- A fixed stub axle on a robot's aluminium lower arm, on which a levelling crank swings.
- Datum: the arm's machined face, z = 0, outward positive.
- Arm: 30 mm pilot bore, six M8 threads on a 68 mm circle, an O-ring groove of 21 mm mean radius in the face.
- Crank: its hub starts at z = 14. A seal with 42 mm bore runs from z = 14 to 21.
- Bearings: two tapered rollers with 35 mm bore, at z = 21 to 39 and 47 to 65. The inner one's abutment must not exceed 41 mm, or it touches the cage.
- A 41 mm end washer with one M8 screw clamps the inner rings.
- Loads across the axis: 3.5 kN in a plane at z = -18 and 2 kN at z = 23; up to 10 and 12.5 kN in an emergency stop.
- Yearly need: 300.

The worst section is where the 35 mm seat meets its shoulder, at z = 21. The 3.5 kN force acts 39 mm from there, so the bending moment is 137 N m and the stress 137,000 / 4209 = 33 MPa. An emergency stop brings it to about 100 MPa. Strength is ample; the bearing bore sets the diameter.

The stub is turned from 42CrMo4 bar and toughened. Bearing seat and seal track are ground, because a lip seal and a preloaded bearing both need a true surface.

A flange 90 mm across and 12 thick spreads the load on the aluminium and covers the O-ring. Its screw heads are sunk 8 mm, so they clear the hub, which turns 2 mm away. A pilot 30 mm across and 10 long centres the stub.

The 42 mm seal track ends in a 0.5 mm chamfer, which leaves exactly the 41 mm abutment. The shaft stops at z = 64.5, half a millimetre short, so the washer clamps the bearings and not the shaft.

The part in build123d (millimetres):

```python
"""Crank stub."""

from collections import namedtuple
from math import cos, radians, sin
from build123d import *

STOCK = 2.5
PLAY, GROUND_PLAY = 0.03, 0.01  # off the shaft of each pilot and slip fit, and of each ground bearing seat
LEAD = 0.5  # lead-in chamfer
RING_LEAD = 2.75
PITCH = {3: 0.5, 4: 0.7, 5: 0.8, 6: 1, 8: 1.25, 10: 1.5, 12: 1.75}
TAP_DRILL = {3: 2.5, 4: 3.3, 5: 4.2, 6: 5, 8: 6.8, 10: 8.5, 12: 10.2}
CLEAR = {3: 3.4, 4: 4.5, 5: 5.5, 6: 6.6, 8: 9, 10: 11, 12: 13.5}
COUNTERBORE = {4: 8, 8: 14, 10: 17.5}
STUB_Y = 140
STUB_PILOT = (30, 10)
CRANK_HUB_Y = 154
END_THREAD = 18
ROLLER_BEARING = (35, 62, 18)
SEAL_D = 42
SEAL_W = 7
CONE_SHOULDER = 41
CAGE_ROOM = 4
STUB_D, STUB_T, STUB_PCD, STUB_SCREWS = 90, 12, 68, 6
HUB_SHIM = (ROLLER_BEARING[0], CONE_SHOULDER, 0, 2 * CAGE_ROOM)
CLAMP_GAP = 0.5  # a shaft ends this far short of the rings that its washer clamps
X = Vector(1, 0, 0)
Z = Vector(0, 0, 1)
CRANK_BEARING_Y = CRANK_HUB_Y + SEAL_W
OUTER_BEARING_Y = CRANK_BEARING_Y + ROLLER_BEARING[2] + HUB_SHIM[3]
Hole = namedtuple("Hole", "at way d depth thread sink reamed pitch", defaults=(None, None, False, None))


def polar(radius, angle, x=0):
    return x + radius * cos(radians(angle)), radius * sin(radians(angle))


def circle(count, pcd, start=0):
    return [polar(pcd / 2, start + 360 * k / count) for k in range(count)]


def corners(length, width):
    return [(x * length / 2, y * width / 2) for x, y in ((-1, -1), (1, -1), (1, 1), (-1, 1))]


def facing(at, way, along=X):
    return Plane(Vector(at), along, way)


def tapped(places, way, size, depth):
    return [Hole(Vector(at), way, TAP_DRILL[size], round(depth + 3 * PITCH[size]), (size, depth)) for at in places]


def cleared(places, way, size, depth, sink=0):
    return [Hole(Vector(at), way, CLEAR[size], depth, None, (COUNTERBORE[size], sink) if sink else None) for at in places]


SHAFT_R = (ROLLER_BEARING[0] - GROUND_PLAY) / 2
STUB_L = OUTER_BEARING_Y + ROLLER_BEARING[2] - CLAMP_GAP - STUB_Y


def stepped(*steps):
    """The outside of a shaft from (diameter, from, to); each outer corner gets its lead-in."""
    points = []
    for k, (d, low, high) in enumerate(steps):
        before, after = (steps[k - 1][0] if k else 0), (steps[k + 1][0] if k + 1 < len(steps) else 0)
        points += [(d / 2 - LEAD, low), (d / 2, low + LEAD)] if d > before else [(d / 2, low)]
        points += [(d / 2, high - LEAD), (d / 2 - LEAD, high)] if d > after else [(d / 2, high)]
    return points


Turned = namedtuple("Turned", "outside bore holes", defaults=((), ()))
CRANK_STUB = Turned(
    stepped((STUB_PILOT[0] - PLAY, -STUB_PILOT[1], 0), (STUB_D, 0, STUB_T), (SEAL_D, STUB_T, CRANK_BEARING_Y - STUB_Y), (2 * SHAFT_R, CRANK_BEARING_Y - STUB_Y, STUB_L)), (),
    tapped([Z * STUB_L], -Z, 8, END_THREAD) + cleared([(x, y, STUB_T) for x, y in circle(STUB_SCREWS, STUB_PCD)], -Z, 8, STUB_T + 1, 8))


def outline(points, radius=0):
    with BuildSketch() as sketch:
        with BuildLine():
            Polyline(*points, close=True)
        make_face()
        if radius:
            fillet(sketch.vertices(), radius)
    face = sketch.face()
    return face if face.normal_at().Z > 0 else -face


def oblong(x, y, length, width, radius=0):
    return outline([(x + dx, y + dy) for dx, dy in corners(length, width)], radius)


def section(points):
    """A half section (radius, z) to revolve about z."""
    return Plane.XZ * outline(points)


def lathe(points, plane=Plane.XY):
    return plane * Solid.revolve(section(points), 360, Axis.Z)


def seat_cut(seat):
    rim = seat.face / 2 or seat.steps[0][0] / 2 + 2 * RING_LEAD
    points, top = [(0, -2 * STOCK - 1), (rim, -2 * STOCK - 1), (rim, 0)], 0
    for d, depth, lead in seat.steps:
        points, top = points + ([(d / 2 + lead, top), (d / 2, top + lead)] if lead else [(d / 2, top)]) + [(d / 2, depth)], depth
    return lathe(points + [(0, top)], Plane(seat.at, z_dir=seat.way))


def flat_cut(flat):
    return Solid.extrude(facing(flat.at, flat.way, flat.along) * oblong(0, 0, flat.length, flat.width, flat.radius), -flat.way * (2 * STOCK + 1))


def hole_cut(hole):
    points, top = [(0, -LEAD)], -LEAD
    for d, depth in dict.fromkeys(filter(None, (hole.sink, hole.thread, (hole.d, hole.depth)))):
        points, top = points + [(d / 2, top), (d / 2, depth)], depth
    return lathe(points + [(0, top)], Plane(hole.at, z_dir=hole.way))


def ring_cut(ring):
    return lathe([(ring.inner, -LEAD), (ring.outer, -LEAD), (ring.outer, ring.depth), (ring.inner, ring.depth)], Plane(ring.at, z_dir=ring.way))


def slot_cut(slot):
    floor, length = facing((slot.start + slot.end) / 2, -slot.way, slot.end - slot.start), (slot.end - slot.start).length
    with BuildPart() as part:
        with BuildSketch(floor):
            SlotCenterToCenter(length, slot.width)
        extrude(amount=slot.depth)
        if slot.lead:
            with BuildSketch(Plane(floor.offset(slot.depth + slot.lead).origin, floor.x_dir, slot.way)):
                SlotCenterToCenter(length, slot.width + 4 * slot.lead)
            extrude(amount=3 * slot.lead, taper=45)
    return part.part


def machine(seats=(), flats=(), holes=(), rings=(), slots=()):
    """Cuts faces, seats, grooves and holes out of the piece that is being built."""
    for cuts in (map(flat_cut, flats), map(seat_cut, seats), *([ring_cut(ring)] for ring in rings), map(slot_cut, slots), map(hole_cut, holes)):
        if cuts := list(cuts):
            add(cuts, mode=Mode.SUBTRACT)


piece = CRANK_STUB

(_, low), (_, high) = piece.outside[0], piece.outside[-1]
with BuildPart() as part:
    revolve(section([(0, low), *piece.outside, (0, high)]), Axis.Z)
    bore = list(piece.bore)
    cuts = [k for k, (r, _) in enumerate(bore) if r == 0] or [len(bore)]
    for run in filter(None, (bore[:cuts[0]], bore[cuts[-1] + 1:])):
        revolve(section([(0, run[0][1]), *run, (0, run[-1][1])]), Axis.Z, mode=Mode.SUBTRACT)
    machine(holes=piece.holes)

result = part.part
```
